Two soft foam hatches on a drone are held by small screws and opened often. Something must carry each screw's clamping force past the foam to the hard seat beneath.

Requirements, measured along the screw from the hard seat:
- The foam is 5 mm thick under the screw, with a hole of 4.7 mm. Above it is a pocket, 7.4 mm across at its floor.
- The screw is 2.2 mm thick and 13 mm long, with a head of 4.2 mm. At least 6 mm of it must reach into the seat.
- The foam must be held down without being crushed, and the piece must stay in the hatch when the screw is out.
- Outdoors, −15 to 40 °C, in sunlight.
- 18,000 a year, six in each aircraft.

The screw should tighten against something hard, so the bush is 6 mm long and stands on the seat. The screw then keeps 7 mm of its length for its thread.

A flange 1 mm thick rests on the 5 mm of foam. At 6.6 mm across it overlaps the hole by 0.95 mm all round and still drops freely into the 7.4 mm pocket. The shank is 4.6 mm, a light fit in the hole with room for a film of adhesive that keeps it in the hatch.

The 2.5 mm bore clears the screw and leaves a wall of 1.05 mm, with the 4.2 mm head bearing on its end. At 18,000 a year injection moulding is the cheap way, and ASA stands the sun. The mould parts at the flange's face; the shank narrows by 0.12 mm over its length to leave it, and a straight pin makes the bore.

CAD program (CadQuery, mm):

```python
"""Hatch bush. The screw's head bears on it at z = 0; the hard seat lies at z = -6."""

import cadquery as cq

CLEARANCE = 2.5
BUSH_D = 4.6
BUSH_L = 6
BUSH_FLANGE_D = 6.6
BUSH_FLANGE_T = 1
profile = [(CLEARANCE / 2, 0), (BUSH_FLANGE_D / 2, 0), (BUSH_FLANGE_D / 2, -BUSH_FLANGE_T), (BUSH_D / 2, -BUSH_FLANGE_T), (BUSH_D / 2 - 0.06, -BUSH_L), (CLEARANCE / 2, -BUSH_L)]

result = cq.Workplane("XZ").polyline(profile).close().revolve(360, (0, 0), (0, 1))
```
